- Carries the turning top of a 300 kg rack carrier and rises 60 mm with it.
- Datum: lift axis, y to the rear.
- Below: a central tube of 80 mm outside and 50 bore pushes up, with six M6 threads on a 65 mm circle, at 45, 90, 135, 225, 270 and 315 degrees. Four guide posts stand at x ±70, y ±70, with 46 mm spigots and M12 threads.
- Also below: a gearbox at y 90, with a 50 mm spigot and four M5 threads on a 70 mm circle. Its shaft points up.
- Above: a bolted bearing, 120 mm outside, eight M5 on a 105 mm circle. Its inner ring turns, and only the ring outside 86 mm stands still.
- A ring gear of 100 teeth, module 1.5, turns with the inner ring, its underside 5 mm above the bearing's. A 20-tooth pinion on the gearbox's shaft drives it.
- An M8 x 1 switch looks up at x -67.5, y 0.
- A turning skirt of 252 mm bore surrounds the part.
- Load: 2,943 N down and 340 N m of tilt.
- 200 a year.

Seven neighbours must lie true to one axis, so this is a flat disc with milled seats: 12 mm S235, laser-cut to 250 mm. That leaves 1 mm inside the skirt, which makes a labyrinth against dust.

The push tube lies just inside the bearing's fixed ring, so the weight crosses only about 20 mm of plate. The tilt goes outward to the posts. Half of it, 170 N m, crosses about 200 x 10 mm beside the bearing, roughly 50 MPa.

The bearing sits 2 mm deep, with a 91 mm relief 1 mm deeper so that the inner ring turns free. Tube and posts have 1.5 mm seats underneath, which leaves 7.5 mm at the thinnest. The seats on each face are milled in one set-up.

The screws for tube, posts and gearbox come from above, with sunk or counterbored heads that stay clear of the turning parts. A 50 mm hole centres the gearbox, and the switch has its own thread.

The part in CadQuery (millimetres):

```python
"""Lift table."""

import math
import cadquery as cq

SIDES = (1, -1)  # left, right


def grid(x, y):
    return [(i * x, j * y) for i in SIDES for j in SIDES]


def ring(radius, count, start=0):
    return around(radius, [start + 360 * k / count for k in range(count)])


def around(radius, angles):
    return [(radius * math.cos(math.radians(a)), radius * math.sin(math.radians(a))) for a in angles]


def moved(points, origin):
    return [(origin[0] + x, origin[1] + y) for x, y in points]


CLEAR = {3: 3.4, 4: 4.5, 5: 5.5, 6: 6.6, 8: 9, 10: 11, 12: 13.5}
SINK = 2.24  # head of an ISO 10642 screw, in diameters
M5_BORE, M5_BORE_DEPTH = 9.5, 5.5  # counterbore for an M5 cap screw
SPIGOT = 50
SERVO_SCREWS = ring(35, 4, 45)
POSTS = grid(70, 70)
POST_SPIGOT = 46
POST_SEAT = 1.5
NUT_FLANGE = 80
NUT_SCREWS = around(32.5, (45, 90, 135, 225, 270, 315))
RAM_SEAT = 1.5
RAM_SCREWS = NUT_SCREWS
TABLE_D, TABLE_T, TABLE_BORE = 250, 12, 46
SLEW_D = 120
SLEW_SEAT = 2
SLEW_RELIEF = 91
SLEW_OUTER_SCREWS = ring(52.5, 8)
MODULE = 1.5
GEAR_TEETH = 100
PINION_TEETH = 20
GEAR_SCREW_R = 67.5
ZERO_AT = (-GEAR_SCREW_R, 0)
PINION_Y = MODULE * (GEAR_TEETH + PINION_TEETH) / 2
TURN_SCREWS = moved(SERVO_SCREWS, (0, PINION_Y))
RELIEF_Z = TABLE_T - SLEW_SEAT - 1


def make_lift_table():
    bottom = cq.Workplane("XY")
    relief = cq.Workplane("XY", origin=(0, 0, RELIEF_Z))
    top = cq.Workplane("XY", origin=(0, 0, TABLE_T))

    table = (
        cq.Workplane("XY")
        .circle(TABLE_D / 2)
        .circle(TABLE_BORE / 2)
        .extrude(TABLE_T)
    )
    table = (
        table.copyWorkplane(top)
        .circle(SLEW_D / 2)
        .cutBlind(-SLEW_SEAT)
        .copyWorkplane(top)
        .circle(SLEW_RELIEF / 2)
        .cutBlind(-(TABLE_T - RELIEF_Z))
    )
    table = (
        table.copyWorkplane(bottom)
        .circle(NUT_FLANGE / 2)
        .cutBlind(RAM_SEAT)
        .copyWorkplane(bottom)
        .pushPoints(POSTS)
        .circle(POST_SPIGOT / 2)
        .cutBlind(POST_SEAT)
    )
    table = (
        table.copyWorkplane(top)
        .pushPoints(POSTS)
        .cskHole(CLEAR[12], SINK * 12, 90)
        .copyWorkplane(relief)
        .pushPoints(RAM_SCREWS)
        .cskHole(CLEAR[6], SINK * 6, 90)
        .copyWorkplane(top)
        .pushPoints(TURN_SCREWS)
        .cboreHole(CLEAR[5], M5_BORE, M5_BORE_DEPTH)
    )
    for points, d in (([(0, PINION_Y)], SPIGOT), (SLEW_OUTER_SCREWS, 5), ([ZERO_AT], 8)):
        table = table.copyWorkplane(top).pushPoints(points).hole(d)
    return table


result = make_lift_table()
```
